With this knob a user clamps a centrifuge rotor to its spindle by hand, at up to 1 N m, and takes it off again for washing. An M6 stud, 25 mm long under a knurled head 10 mm in diameter and 6 mm high, is to be fixed in it; the knob bears on the rotor's hub, a ring of 12 mm bore and 17.3 mm outside, and the spindle's thread begins 2 mm below that ring's face. If the rotor has missed its drive pin the hub stands 8 mm higher, and then the stud must not reach the thread; there is 79 mm of height above the hub and 40 mm of free radius, water and ethanol vapour at up to 65 °C, and a need for 400 a year.

The key size is the 16 mm of material under the stud's head. It lets the stud stand out 25 - 16 = 9 mm, so 7 mm engage when the rotor is seated. With the rotor 8 mm high the thread lies 10 mm away, and the stud ends 1 mm short. At 12 mm it would catch, and the rotor could be clamped off its pin.

The head is pressed into a 9.9 mm seat, 6 mm deep, so it ends flush and the knob is 22 mm high. Tightening at 1 N m gives about 1 / (0.2 x 0.006) = 830 N. Under the head's flat ring of 32 mm² that is 26 MPa, which acetal bears; it also stands water and ethanol.

A diameter of 32 mm lets fingers make 1 N m with 31 N on each side, and a 3 mm radius rounds the top edge. The flat underside covers the whole hub ring. Every surface is round about one axis, so at 400 a year the knob is turned from bar and needs no mould.

CAD program (OpenSCAD, mm):

```openscad
// Rotor knob. The stud's knurled head is pressed into it.

$fn = 96;

CLEAR_6 = 6.6;
KNOB_D = 32;
KNOB_H = 22;
KNOB_EDGE = 3;
KNOB_SEAT = 9.9;
STUD_HEAD = [10, 6];

r = KNOB_D / 2;
floor_z = KNOB_H - STUD_HEAD[1];

// Points of an arc about c, from angle a0 to a1.
function arc(c, radius, a0, a1, steps = 24) =
    [for (i = [0 : steps])
        let (a = a0 + (a1 - a0) * i / steps)
        c + radius * [cos(a), sin(a)]];

rotate_extrude()
    polygon(concat(
        [[CLEAR_6 / 2, 0], [r, 0]],
        arc([r - KNOB_EDGE, KNOB_H - KNOB_EDGE], KNOB_EDGE, 0, 90),
        [
            [KNOB_SEAT / 2, KNOB_H],
            [KNOB_SEAT / 2, floor_z],
            [CLEAR_6 / 2, floor_z]
        ]
    ));
```
